Three number wheels in a hand pipette are read through an opening in its grip, and this part covers it, flush with the outside, so that wiping with alcohol doesn't wet them. The opening is 7.6 wide and 20.5 high, with a rebate 1 mm wider at both sides and the foot but not at the top; the rebate's floor lies 11 mm from the pipette's axis, the grip's surface about 12.5, and the bore behind has a radius of 10.2 to 10.4. The wheels reach 7.5 mm from the axis, and from 17.7 mm above the opening's foot a 6 mm wide catch reaches out to 11.4. It must go in from outside without tools, come out again for service, and is needed 50,000 times a year.

Clear and springy at once points to polycarbonate, moulded in one piece with its own fastening. The pane is 9.4 × 21.3 mm, which leaves 0.1 mm all round in the rebate. It is 1.6 mm thick in the middle, and its face is curved to 12.6 mm about the pipette's axis, so that it follows the grip, which curves at about 12.5 mm, to about 0.1 mm. A flatter face, of 18 mm radius, would be flush in the middle, but its long edges would stand about 0.35 mm proud, where a wipe catches. The grip's curve leaves the long edges 0.7 mm thick. Behind the upper end it is hollowed to a radius of 11.6 mm, clear of the catch.

Two beams stand on posts behind the pane, 7.8 mm or more from the axis, so they clear the wheels. They end 17 mm up, below the catch. Each beam is 1.2 mm thick with about 7 mm free either way, and has a barb at both ends that hooks 0.5 mm behind the opening's side. The barbs are 2 mm long, and their inner ends, 5.05 mm from the post, must yield by 0.5 mm too. That strains the beam 1.5 × 1.2 × 0.5 / 5.05² = 3.5%, for a moment only, and polycarbonate bears about 4% so briefly; once seated, the beams are free. A notch in one long edge lets a blade pry the window out.

The model, in FreeCAD:

```python
"""Window.

The origin is on the rebate's floor, 11 mm in front of the pipette's axis, level with the opening's foot; y points outward, z up.
FLOOR_Z, WINDOW_Z, DECK_Z, WHEEL_Z and SLEEVE_Z are heights above the end of the pipette's shaft.
"""

import math

import FreeCAD as App
import Part
from FreeCAD import Vector

DRAFT = 0.01  # slope of long moulded walls
FLOOR_Z = 121
ROOM_R = 9.7
WINDOW_Z, WINDOW_L, WINDOW_W, WINDOW_Y, WINDOW_RIM = 172.5, 20.5, 7.6, 11, 1
BEAM_Z, BEAM_L, BEAM_T, BEAM_Y, BARB_L = 0.5, 16.5, 1.2, (-1.55, -3.2), 2
DECK_Z = 172
END_PLAY = 0.05
WHEEL_Z, WHEEL_H = DECK_Z + END_PLAY, 6
WHEEL_PITCH = WHEEL_H + END_PLAY
SLEEVE_Z = WHEEL_Z + 3 * WHEEL_PITCH
BITE = 1  # of the catch, beyond the body's bore


def room_r(z):
    """Radius of the body's bore."""
    return ROOM_R + DRAFT * (z - FLOOR_Z)


leg, (near, far) = WINDOW_W / 2 - 0.1, BEAM_Y
width, length = WINDOW_W + 2 * WINDOW_RIM - 0.2, WINDOW_L + WINDOW_RIM - 0.2
mid_z = (WINDOW_L - WINDOW_RIM) / 2
window = Part.makeBox(width, 2, length, Vector(-width / 2, 0, mid_z - length / 2))
window = window.makeFillet(WINDOW_RIM - 0.2, [e for e in window.Edges if e.BoundBox.YLength > 1])
# notch to pry it out
window = window.cut(Part.makeBox(1.4, 2, 3, Vector(WINDOW_W / 2 + WINDOW_RIM - 0.7, 0, mid_z - 1.5)))
# room for the front catch
window = window.cut(
    Part.makeCylinder(room_r(SLEEVE_Z) + BITE + 0.2, WINDOW_L, Vector(0, -WINDOW_Y, SLEEVE_Z - WINDOW_Z))
)
# crowned like the grip, about the pipette's axis
window = window.common(Part.makeCylinder(WINDOW_Y + 1.6, 2 * WINDOW_L, Vector(0, -WINDOW_Y, -WINDOW_L / 2)))

parts = []
for x in (-leg, leg - BEAM_T):  # two spring beams on posts
    parts.append(Part.makeBox(BEAM_T, -far, 2.4, Vector(x, far, BEAM_Z + BEAM_L / 2 - 1.2)))
    parts.append(Part.makeBox(BEAM_T, near - far, BEAM_L, Vector(x, far, BEAM_Z)))
for z in (BEAM_Z, BEAM_Z + BEAM_L - BARB_L):
    points = [(leg, far), (leg + 0.6, near - 0.5), (leg + 0.6, near - 0.25), (leg, near), (leg, far)]
    profile = Part.Face(Part.makePolygon([Vector(x, y, z) for x, y in points]))
    barb = profile.extrude(Vector(0, 0, BARB_L))
    parts += [barb, barb.mirror(Vector(0, 0, 0), Vector(1, 0, 0))]

result = window.multiFuse(parts).removeSplitter()
Part.show(result)
```
